- Side wall of a power supply; it carries two fans on its outer face and guides their leads inside.
- Datum: y from the case's front face, z from the shelf.
- Room: between end walls at y 1.21 and 298.79, under a top sheet at z 83.79, above the shelf.
- Fixed by M3 screws into threads behind it: y 7 and 293, z 78.6; y 150, z 78; y 20, 150 and 280, z 7.4.
- Fans: 80 mm frames with a 76 mm bore and M3 screws on a 71.5 mm square, centred at y 72 and 228, z 42.5. They are screwed on from outside, with no access behind.
- Each three-wire lead leaves its fan at z 68.5, on the side toward y 0. Both plug in inside the case near the y 0 end and must stay clear of the blades.
- Bought grommets fit a 12 mm hole in 1.2 mm sheet.
- Each fan with its guard weighs 100 g: 10 N in a 10 g shock.
- 1,000 a year.

The second fan's lead is the awkward one: it must cross behind the first fan to reach its plug. A full 76 mm circle would leave only 3 mm of sheet above it. I cut each opening flat 30 mm above its centre, which leaves an 11 mm band to lay the lead on.

Six bridges, 4 mm wide and raised 2.8 mm, are lanced in the sheet for cable ties, so no clips are needed. Two 12 mm holes beside the fans take the grommets.

The plate is 1.21 mm aluminium 5052-H32, which suits the grommets, and is turret punched inside up so that the bridges rise inwards. Eight 4.4 mm holes hold clinch nuts for the fan screws, since nobody can hold a nut behind. The six fixing holes are 3.8 mm, giving an M3 screw 0.4 mm each way. The outline keeps 0.3 mm from the end walls and top.

CAD program (build123d, mm):

```python
"""Fan plate, drawn flat: X is the brief's y, Y is its z, and Z runs from the outer face into the case."""

from build123d import *

H = 85
D = 300
T = 1.21  # sheet thickness
SKIRT, SEAM = 0.4, 0.3  # walls above the ground; gap between sheets
PLATE_TOP = H - T - SEAM
TAB_W = 7.6
TAB_HOLE = 7
TAB_HIGH, TAB_LOW = 78.6, SKIRT + TAB_W / 2
WALL_TABS = [(-1, TAB_HIGH), (1, TAB_HIGH), (1, TAB_LOW)]  # side, height
LIP_NUT = 7.4  # height of the lower fixing screws
LIP_Y = {-1: [20, D / 2, D - 20], 1: [60, D - 60]}  # screws on each side
LOOSE = 3.8
CLINCH_M3 = 4.4
FAN = 80
FAN_PITCH = 71.5
FAN_BORE = 76
FAN_Y = [D / 2 + y for y in (-78, 78)]
FAN_HOLES = [(y + a * FAN_PITCH / 2, (H + b * FAN_PITCH) / 2) for y in FAN_Y for a in (-1, 1) for b in (-1, 1)]
BORE_TOP = 30  # the plate's openings are flat on top, so that the leads lie on solid sheet
LEAD_Z, LEAD_RUN = 68.5, 77.5
GROMMET = 12
GROMMET_Y = [y - FAN / 2 - 9 for y in FAN_Y]
TIES = [(21, 48, 90), (157, 66, 0), (124, LEAD_Z, 0), (88, LEAD_RUN, 0), (54, LEAD_RUN, 0), (29, 48, 90)]  # y, z, angle
TIE_L, TIE_W, TIE_H = 16, 4, 2.8


def span(x0, y0, x1, y1):
    """Corners of a rectangle, anticlockwise."""
    (x0, x1), (y0, y1) = sorted((x0, x1)), sorted((y0, y1))
    return [(x0, y0), (x1, y0), (x1, y1), (x0, y1)]


def plate_screws(side):
    """Where a side wall is fixed, along its top and its bottom; this wall is side -1."""
    return ([(y, z) for s, z in WALL_TABS if s == side for y in (TAB_HOLE, D - TAB_HOLE)] + [(D / 2, H - TAB_HOLE)],
            [(y, LIP_NUT) for y in LIP_Y[side]])


PLATE = span(T + SEAM, SKIRT, D - T - SEAM, PLATE_TOP)

with BuildSketch() as opening:
    Circle(FAN_BORE / 2)
    split(bisect_by=Plane.XZ.offset(-BORE_TOP))
with BuildPart() as plate:
    with BuildSketch():
        Polygon(PLATE, align=None)
        with Locations([(y, H / 2) for y in FAN_Y]):
            add(opening.sketch, mode=Mode.SUBTRACT)
        for places, d in ((sum(plate_screws(-1), []), LOOSE), (FAN_HOLES, CLINCH_M3), ([(y, LEAD_Z) for y in GROMMET_Y], GROMMET)):
            with Locations(places):
                Circle(d / 2, mode=Mode.SUBTRACT)
    extrude(amount=T)
    for y, z, angle in TIES:  # bridges for cable ties
        for level, mode in ((T, Mode.ADD), (0, Mode.SUBTRACT)):
            with BuildSketch(Plane(Pos(y, z, level) * Rot(0, 0, angle) * Rot(90, 0, 0))):
                Trapezoid(TIE_L, TIE_H, 45, align=(Align.CENTER, Align.MIN))
            extrude(amount=TIE_W / 2, both=True, mode=mode)

result = plate.part
```
